- Place: the front edge of a 0.25 mm sheet wall between two ports for pluggable modules.
- Job: ground the modules on both sides to that wall, close to the port's mouth.
- Datum: the wall's front edge. The wall is 8.9 high and solid for 5.2 behind the edge; then comes a window with moving latches, which the part must not reach.
- Modules slide past along the port. A centred one lies 0.15 to 0.25 from the wall; one pushed over may press the part quite flat.
- At most 0.05 of thickness can be spared on each side at the part's root.
- -55 to 105 °C; 250,000 a year.

One strip folded round the edge serves both ports, and each side holds the other in place for welding. The 0.05 mm allowance sets the thickness. I choose hard phosphor bronze, from a high-speed progressive die, nickel plated once it is welded to the wall.

Each side has three fingers at 2.7 mm pitch, 7.8 mm over all, which fits the wall's height. They end 5.1 mm behind the edge, so their tips slide on solid wall and stay out of the latch window.

In that short length the crest stands about 0.33 mm off the wall, enough to touch a centred module at 0.25 mm. The fingers are curved at 6 mm radius, so pressing them flat strains them 0.42%, and they recover. Only the fold at the nose is tight, and nothing flexes there: a flat land of 0.6 mm with the welds lies between it and the fingers.

The model, in CadQuery:

```python
"""Divider EMI spring."""

import cadquery as cq

T = 0.25
SLIT = 0.3
LEAF_T = 0.05
LEAF_R = 6
WALL_FINGER = dict(count=3, pitch=2.7, land=0.6, knee=1.3, crest=3.5, length=5.1, peak=0.46)


def bent_strip(points, t, radius):
    """Section of a strip whose middle follows the points, with one inside radius for each corner."""
    points = [cq.Vector(*p) for p in points]
    inside = [0, *radius, 0]
    normals = [cq.Vector(0, 0, 1).cross(b - a).normalized() for a, b in zip(points, points[1:])]
    left, right = [], []
    for point, r, before, after in zip(points, inside, normals[:1] + normals, normals + normals[-1:]):
        mitre, turn = (before + after) * (t / 2 / (1 + before.dot(after))), before.cross(after).z
        left.append(((point + mitre).toTuple(), r + t if r and turn < 0 else r))
        right.append(((point - mitre).toTuple(), r + t if r and turn > 0 else r))
    corners = right + left[::-1]
    section = cq.Sketch().polygon([point for point, _ in corners + corners[:1]])
    for point, r in corners:
        if r:
            section = section.reset().vertices(cq.selectors.NearestToPointSelector(point)).fillet(r)
    return section.reset()


def emi_spring(count, pitch, land, knee, crest, length, peak):
    """Strip folded round a wall's front edge on the y axis, with fingers on both sides.

    From a flat land for the welds, a finger heads up from its knee to the peak over its crest, and down to the wall."""
    h = (T + LEAF_T) / 2
    finger = [(-length, h), (-crest, h + peak), (-knee, h), (h, h)]
    radii = [LEAF_R, LEAF_R, 2 * LEAF_T]
    section = bent_strip(finger + [(x, -z) for x, z in reversed(finger)], LEAF_T, radii + radii[::-1])
    slits = (
        cq.Workplane("XY")
        .center(-(length + SLIT + land) / 2, 0)
        .rarray(1, pitch, 1, count - 1)
        .rect(length + SLIT - land, SLIT)
        .extrude(2 * peak, both=True)
    )
    return (
        cq.Workplane("XZ")
        .placeSketch(section)
        .extrude((count * pitch - SLIT) / 2, both=True)
        .cut(slits)
    )


result = emi_spring(**WALL_FINGER)
```
